- Job: carries the shoulder servo of a small robot arm on the horn of the base servo, and turns with it.
- Datum: centre of the base horn's face, z up, arm forward to -y.
- Base horn: 20.5 across, four M2 threads on a circle of 16, on the x and y axes.
- Shoulder servo: lies on its side, axis along x at z = 17.25. Case 34 wide in x, y from -11.25 to 35.25, underside at z = 3.
- Its lower M2.5 threads: both flanks, y -8 and 32, z 6.25, each in a corner recess 3 deep and 3.8 in radius; the recess floors are 28 apart.
- Its horn and idler: 20.5 across, out to x ±19. A plug leaves the -x flank at y 14.6, down to z 4.9.
- The upper arm's fork swings outside x ±19.7. A stop inside its +x cheek sweeps a radius of 12.1 about the shoulder axis, at x = 18.5.
- Worst torque: 1.5 N m about either axis.
- Quantity: 300 a year.

Most of this part is decided by what swings past it. The fork leaves 39.4 mm, so the tray is 38.8 at its widest. Horn and idler hang down to z = 7 and the plug to 4.9, so the side walls stop at 4 between the front lip and the rear lugs. A round cut of 12.5 in the front lip lets the fork's stop pass.

It is a PLA print with the horn's face on the bed, which makes that face flat. The floor is 3 mm. Four countersunk screws go down into the horn, and their cones centre the bracket and take up the play. Turning at 1.5 N m loads each with 1,500 / (4 x 8) = 47 N. The shoulder's stall, which tips the bracket, pulls on one with up to 1,500 / 16 = 94 N.

The servo drops in from above. Pads fill its four lower recesses, 28.2 apart over 28, with chamfers that lead it in. One screw passes through each pad, so the screws clamp on solid plastic instead of bending a thin wall into a hollow.

CAD program (build123d, mm):

```python
"""Shoulder bracket."""

import math
from build123d import *

PLATE = 3  # floors and plates of the prints
FIT = 0.1  # a servo's play in its pocket, each side
LEAD_IN = 0.4
M2_HOLE = 2.4
M2_CONE = 4.48
M25_HOLE = 2.9
M25_SINK = 5.4
BIG_W = 28.5
BIG_LEN = 46.5
BIG_H = 34
BIG_NOSE = 11.25
BIG_TAIL = BIG_LEN - BIG_NOSE
BIG_PCD = 16
BIG_CORNERS = [(x, y) for x in (-11, 11) for y in (-8, 32)]  # XL430 corner fixings, 22 x 40
BIG_RECESS = 3
BIG_PAD_R, BIG_PAD_REACH = 3.5, 3.6  # pads of the shoulder bracket that fill those recesses
TRAY_W, TRAY_LIP_W, TRAY_FRONT, TRAY_REAR, TRAY_H = 38.8, 37, -14.5, 38.8, 11
TRAY_LEDGE, TRAY_LOW, TRAY_LIP_Y, TRAY_LUG_Y, TRAY_LUG_R = 2, 4, -9, 27, 6.5
TRAY_RELIEF_R = 12.5  # the front lip gives way to the fork's stop
SHOULDER_Z = PLATE + BIG_W / 2
FORK_BORE = 8
HORN_RIGHT = Rot(0, 90, 0)
SHOULDER_SERVO = Pos(0, 0, SHOULDER_Z) * HORN_RIGHT
ON_FLOOR = (Align.CENTER, Align.CENTER, Align.MIN)


def circle_of(pcd):
    return [(pcd / 2, 0), (0, pcd / 2), (-pcd / 2, 0), (0, -pcd / 2)]


def seats(servo, points, height, sides=(1, -1)):
    """Where screw heads bear, z outward: over a servo's points, on its horn side (1) and its back (-1)."""
    return [servo * Pos(x, y, side * height) * Rot(0, 90 - 90 * side, 0) for side in sides for x, y in points]


PAN_SEATS = seats(Location(), circle_of(BIG_PCD), PLATE, (1,))
TRAY_SEATS = seats(SHOULDER_SERVO, [p for p in BIG_CORNERS if p[0] > 0], BIG_H / 2 + FIT)


def corner_pad(x, y, radius, reach):
    """Outline of a large servo's corner recess: round about its screw, open to the side and the end."""
    sx, sy = math.copysign(1, x), math.copysign(1, y)
    with BuildSketch() as outline:
        with Locations((x + sx * (reach - radius) / 2, y + sy * (reach - radius) / 2)):
            Rectangle(radius + reach, radius + reach)
        fillet(outline.vertices().sort_by_distance((x - sx * radius, y - sy * radius, 0))[0], radius)
    return outline.sketch


def tray_pad(x, y, side):
    """Fills a corner recess of the shoulder servo, in the servo's frame: it stands clear of the recess's floor, with a lead-in where the servo comes down."""
    with BuildPart() as pad:
        extrude(Pos(0, 0, side * (BIG_H / 2 + FIT)) * corner_pad(x, y, BIG_PAD_R, BIG_PAD_REACH), amount=BIG_RECESS, dir=(0, 0, -side))
        land = pad.faces().sort_by(Axis.Z)[0 if side > 0 else -1]
        chamfer(land.edges().sort_by_distance((0, BIG_LEN / 2 - BIG_NOSE, 0))[:3], 2 * LEAD_IN)
    return pad.part


inner = BIG_H + 2 * FIT
with BuildPart() as tray:
    with BuildSketch(Plane.YZ):  # floor with its ledge, and the cheeks that rise to the rear lugs
        Polygon((TRAY_FRONT, 0), (TRAY_REAR, 0), (TRAY_REAR, TRAY_H), (0, TRAY_H), (0, TRAY_LOW), (TRAY_LIP_Y, TRAY_LEDGE), (TRAY_FRONT, TRAY_LEDGE), align=None)
    extrude(amount=TRAY_W / 2, both=True)
    with Locations((0, (TRAY_FRONT + TRAY_REAR) / 2)):
        Box(TRAY_LIP_W, TRAY_REAR - TRAY_FRONT, TRAY_H, align=ON_FLOOR)
    with Locations((0, (BIG_TAIL - BIG_NOSE) / 2, PLATE)):
        Box(inner, BIG_LEN + 4 * FIT, TRAY_H, align=ON_FLOOR, mode=Mode.SUBTRACT)
    chamfer(tray.faces().sort_by(Axis.Z)[-1].inner_wires()[0].edges(), LEAD_IN)
    with BuildSketch(Plane.YZ) as relief:  # the side walls give way to horn, idler, fork and plug
        with Locations((TRAY_LUG_Y, TRAY_LOW)):
            Rectangle(TRAY_LUG_Y - TRAY_LIP_Y, TRAY_H, align=(Align.MAX, Align.MIN))
        fillet(relief.vertices().group_by(Axis.X)[-1].sort_by(Axis.Y)[0], TRAY_LUG_R)
    extrude(amount=TRAY_W, both=True, mode=Mode.SUBTRACT)
    with Locations(SHOULDER_SERVO):
        Cylinder(TRAY_RELIEF_R, TRAY_W, align=ON_FLOOR, mode=Mode.SUBTRACT)
        add([tray_pad(x, y, side) for x, y in BIG_CORNERS[2:] for side in (-1, 1)])  # in the lower corner recesses of the shoulder servo
    with Locations(*TRAY_SEATS):
        CounterBoreHole(M25_HOLE / 2, M25_SINK / 2, 0, depth=4)
    with Locations(*PAN_SEATS):  # XL430 horn, M2 on a circle of 16; the cones centre the bracket and turn it without play
        CounterSinkHole(M2_HOLE / 2, M2_CONE / 2, depth=PLATE, counter_sink_angle=90)
    Hole(FORK_BORE / 2, PLATE)

result = tray.part
```
